This part joins a hub motor to its suspension in a 35 kg indoor robot. One serves the left wheel, one the right; 400 a year.

Datum: the wheel's axle at the motor's flange face.
- **Motor:** 20 mm spigot, four M6 threads on a 36 mm circle at 45 degrees, lead through the centre. The tyre's middle is 35 mm outboard.
- **Rods:** two, upright, 10 mm, 45 mm ahead and behind, 14 mm inboard. They run in ball bushes 19 mm across and 55 mm long.
- **Travel:** 10 mm each way. Lower stops lie 32.5 mm below the axle, upper ones 45.5 mm above; the upper are sleeves round the rods, 13 mm across at the end.
- **Springs:** one round each rod, 15 mm inside and 19 mm outside. They stand on the carrier's top and press with 38 N each at rest, 63 N at the upper stop.
- **Anti-roll bar:** a roller 8 mm across and 8 mm long, 68 mm behind and 4.5 mm below the axle, its tip 17 mm inboard. It tilts up to 2 degrees and shifts 0.5 mm fore and aft.

Worst loads: 343 N on the tyre, 12 N m of drive torque. Room: 200 mm fore and aft, 40 mm inboard.

The bores decide how squarely the wheel stands, so I mill the carrier from 6061-T6 flat bar and bore the bush seats and the motor's pilot.

The stops less the travel leave a block 58 mm high. The 55 mm bush seats are bored from below and end at a 3 mm shoulder, through which an 11 mm hole clears the rod. That shoulder also carries the spring and meets the upper stop. Seats of 19.03 mm leave room for retaining compound.

At 28 mm thick, 4.5 mm of metal remains beside each bush. The length of 164 mm takes in the roller's slot, with 8 mm between slot and bush.

The slot is 11 mm long, 8.3 mm high and 11.5 mm deep. It gives the tilting roller 0.3 mm of play and its tip 0.5 mm. A second slot in front makes the same part fit both sides of the robot.

The motor's screws pass through 6.6 mm holes from the inner face. The 343 N at 35 mm make 12 N m, about 235 N on each of two screws.

The part in build123d (millimetres):

```python
"""Wheel carrier. Slides on the two rods; the hub motor's flange is bolted to its outer face. The bar's roller runs in the rear one of its two slots.
Drawn from the middle of its underside, 14 mm inboard of the brief's datum and 22.5 mm below it; x points outboard and z up."""

import math
from build123d import *

WALL = 3  # of the robot's plastic skirt, which lies under the chassis plate
SKIRT_Z = 38
PLATE_Z = SKIRT_Z + WALL
PLATE_T = 5  # one diameter of thread for M5
PLATE_TOP = PLATE_Z + PLATE_T
TYRE_D = 165  # 6.5 inch hub motor
TRACK = 380  # the widest that the skirt covers
AXLE_Z = TYRE_D / 2
HUB_PCD = 36  # four M6
HUB_PILOT = 20
HUB_MID = 35  # from the flange to the middle of the tyre
TRAVEL = 10
CARRIER_W = 28
CARRIER_L = 164
CARRIER_R = 4
CARRIER_H = 58
ROD_X = TRACK / 2 - HUB_MID - CARRIER_W / 2
ROD_Y = 45
BUSH_D, BUSH_L = 19, 55  # LM10LUU linear ball bush
BUSH_SEAT = BUSH_D + 0.03  # room for retaining compound
BUFFER_T = 4
CARRIER_Z = PLATE_TOP + BUFFER_T + TRAVEL
ROLL_D = 5  # spring wire, EN 10270-1
ROLL_Y = 160
ROLL_ARM = 92
ROLL_ARM_X = 108
ROLL_BEND = 4 * ROLL_D
ROLL_TIP = 2 * ROLL_D  # the straight end that carries a roller
ROLL_END = ROLL_ARM_X + ROLL_BEND + ROLL_TIP
ROLL_END_PLAY = 0.5
ROLLER_D = 8
ROLLER_PLAY = 0.3  # the roller tilts as the bar twists
ROLLER_SLOT = (ROLLER_D + 3, ROLLER_D + ROLLER_PLAY, ROLL_END + ROLL_END_PLAY - ROD_X + CARRIER_W / 2)  # in the carrier: length, height, depth
BLOCK = (12, 36, 9)  # half of a bearing of the bar
CASTOR_H = 66
BEAM_T = 3
CLEAR = {2: 2.4, 3: 3.4, 4: 4.5, 5: 5.5, 6: 6.6, 8: 8.5}
UP = (Align.CENTER, Align.CENTER, Align.MIN)
DOWN = (Align.CENTER, Align.CENTER, Align.MAX)


def sin(degrees):
    return math.sin(math.radians(degrees))


def cos(degrees):
    return math.cos(math.radians(degrees))


def corners(x, y):
    return [(x, y), (-x, y), (-x, -y), (x, -y)]


def holes(*groups):
    """A sketch of round holes: each group is a diameter and its places."""
    with BuildSketch() as pattern:
        for d, places in groups:
            with Locations(*places):
                Circle(d / 2)
    return pattern.sketch


BEAM_TOP = CASTOR_H + BEAM_T
ROLL_Z = BEAM_TOP + BLOCK[2]
HUB_SCREWS = corners(HUB_PCD / 2 * cos(45), HUB_PCD / 2 * sin(45))
ROD_CLEAR = 11
LEAD_IN = 0.5

axle = Plane.YZ.shift_origin((0, 0, AXLE_Z - CARRIER_Z))
with BuildPart() as carrier:
    with BuildSketch():
        RectangleRounded(CARRIER_W, CARRIER_L, CARRIER_R)
    extrude(amount=CARRIER_H)
    with Locations((0, ROD_Y), (0, -ROD_Y)):
        Cylinder(BUSH_SEAT / 2, BUSH_L, align=UP, mode=Mode.SUBTRACT)
        Cone(BUSH_SEAT / 2 + LEAD_IN, BUSH_SEAT / 2, LEAD_IN, align=UP, mode=Mode.SUBTRACT)
        Cylinder(ROD_CLEAR / 2, CARRIER_H, align=UP, mode=Mode.SUBTRACT)
    extrude(axle * holes((HUB_PILOT, [(0, 0)]), (CLEAR[6], HUB_SCREWS)), CARRIER_W, both=True, mode=Mode.SUBTRACT)
    with Locations(axle.offset(CARRIER_W / 2)):
        Cone(HUB_PILOT / 2, HUB_PILOT / 2 + LEAD_IN, LEAD_IN, align=DOWN, mode=Mode.SUBTRACT)
    with BuildSketch(Plane.YZ.offset(-CARRIER_W / 2)):
        with Locations(*((s * (ROLL_Y - ROLL_ARM), ROLL_Z - CARRIER_Z) for s in (1, -1))):
            SlotOverall(*ROLLER_SLOT[:2])
    extrude(amount=ROLLER_SLOT[2], mode=Mode.SUBTRACT)

result = carrier.part
```
